- Shaft that carries a toy robot's arm in its trunk.
- Datum: flat face of the arm's shoulder shell, on the shaft's axis; outward is positive, mm.
- Shell: wall from 0 to 1.8 with an 8.1 hole; ribs 14.2 apart behind it. Closes round this part in two halves; must not turn on it.
- Trunk wall: −3.0 to −0.1, 8.2 hole, also in halves.
- Slip hub: slides on this part, bore 6.15, two keyways 1.8 wide to radius 4.5; its rim runs in a fixed bearing at −14.2.
- Spring, 9 inside, 11 outside: pushes the slip hub inward and this part outward with 11.5 N.
- Crank: turns freely, bore 4.7, from −17.4 to −20.2; kept on by a washer and a 2.3 × 8 screw.
- Loads: 70 N across the axis at +16, or outward, up to 112 off it; 90 mN m of torque.
- Yearly need: 300,000, two a robot.

Trunk and shell close round it in halves, so the shaft can have a collar at each wall and still be one piece. I make it of cold-drawn C45 steel, zinc-plated against rust, which runs well in plastic bores.

A 13.9 mm square head sits between the shell's ribs and takes torque and pull. An 8 mm journal passes both walls. A 15 mm flange bears on the trunk wall from inside and backs the spring. Then come a 6 mm stem with two keys, and a 4.5 mm end for the crank. The shell's wall and ribs lean in with their draft: at the head's edges the wall reaches 1.98 and the ribs are 14.05 apart. So the head, whose faces are plain, starts at 2.05 and isn't a full 14.

Pulled by 70 N at +16, the stem bends with 0.9 N m beside the flange; over 21.2 mm³ that is 43 MPa, which steel bears with ease. Outward, 112 off the axis, 70 N makes 7.8 N m. From the trunk wall's middle to the bearing at −14.2 is 12.65 mm, so that bearing takes 620 N, and the stem bends with 5.8 N m beside the flange. A cored acetal shaft would see 280 MPa there and break, as acetal yields at about 65. So the shaft is solid steel: 272 MPa, where the steel yields above 400. It weighs 10.5 g, where acetal would weigh 1.7. The bearing, the slip hub in it and the trunk's wall must each hold the 620 N too; I ask that of their designers.

The 2.3 × 8 screw forms its thread in plastic and can't in steel. The shaft's end is tapped for an M2.5 × 8 screw, and I ask the crank's designer for that one, with a locking patch, since the crank rocks under its washer.

The shaft is turned from 20 mm bar, and the head's flats and the stem between the keys are milled. The keys stop 1.1 short of the flange, at a turned groove in which the 2 mm cutter runs out; the slip hub's sleeve ends there too, so it loses no hold. The screw's hole is drilled 2.05 wide and 10 deep, which leaves the tap room beyond the screw.

The model, in CadQuery:

```python
"""Shoulder hub, turned and milled in C45 steel. x is the shoulder's axis. The square head is keyed in the shell, the flange lies inside the trunk's wall."""

import cadquery as cq

LEAD_IN = 0.3
TAP_D = 2.05  # drilled for an M2.5 thread
FIT = 0.1  # a side, where one moulding locates in another
PLAY = 0.2  # in running fits
HUB_JOURNAL_D, HUB_HEAD, HUB_FLANGE_D, HUB_STEM_D, HUB_END_D = 8, 13.9, 15, 6, 4.5  # the head clears the shell's leaning wall and ribs
HUB_HEAD_T, HUB_FLANGE_T = (2.05, 4), (-4.9, -3.1)  # along the axis, from the shoulder's flat face
HUB_TAP_DEEP = 10  # the screw reaches 7.5 in; the rest is room for the tap
HUB_KEY_R, HUB_KEY_W = 4.3, 1.6  # two keys, so far out that the slip hub still slides under torque
HUB_KEY_GAP = 1.1  # from keys to flange: a turned groove, in which a 2 mm cutter runs out
SLIP_T = -17
SLIP_TOOTH_H = 0.8
CRANK_T = 2.8
HUB_END_T = SLIP_T - SLIP_TOOTH_H / 2 - CRANK_T, SLIP_T + FIT


def screw_hole(beyond=1):
    """The drilled hole for the screw's thread, along the axis."""
    return cq.Workplane("YZ", origin=(HUB_END_T[0] - beyond, 0, 0)).circle(TAP_D / 2).extrude(HUB_TAP_DEEP + beyond)


(head0, head1), (flange0, flange1), (end0, end1) = HUB_HEAD_T, HUB_FLANGE_T, HUB_END_T
key0, key1 = end1 + LEAD_IN, flange0 - HUB_KEY_GAP

hub = (
    cq.Workplane("XY")
    .polyline([
        (end0, 0), (end0, HUB_END_D / 2 - LEAD_IN), (end0 + LEAD_IN, HUB_END_D / 2), (end1, HUB_END_D / 2),
        (end1, HUB_STEM_D / 2 - LEAD_IN), (end1 + LEAD_IN, HUB_STEM_D / 2),
        (flange0, HUB_STEM_D / 2), (flange0 + FIT, HUB_FLANGE_D / 2),
        (flange1 - PLAY, HUB_FLANGE_D / 2), (flange1, HUB_JOURNAL_D / 2),
        (head0 + 1, HUB_JOURNAL_D / 2), (head0 + 1, 0),
    ])
    .close()
    .revolve(360, (0, 0, 0), (1, 0, 0))
)
head = cq.Workplane("YZ", origin=(head0, 0, 0)).rect(HUB_HEAD, HUB_HEAD).extrude(head1 - head0)
keys = cq.Workplane("YZ", origin=(key0, 0, 0)).rect(2 * HUB_KEY_R, HUB_KEY_W).extrude(key1 - key0)

result = hub.union(head).union(keys).cut(screw_hole())
```
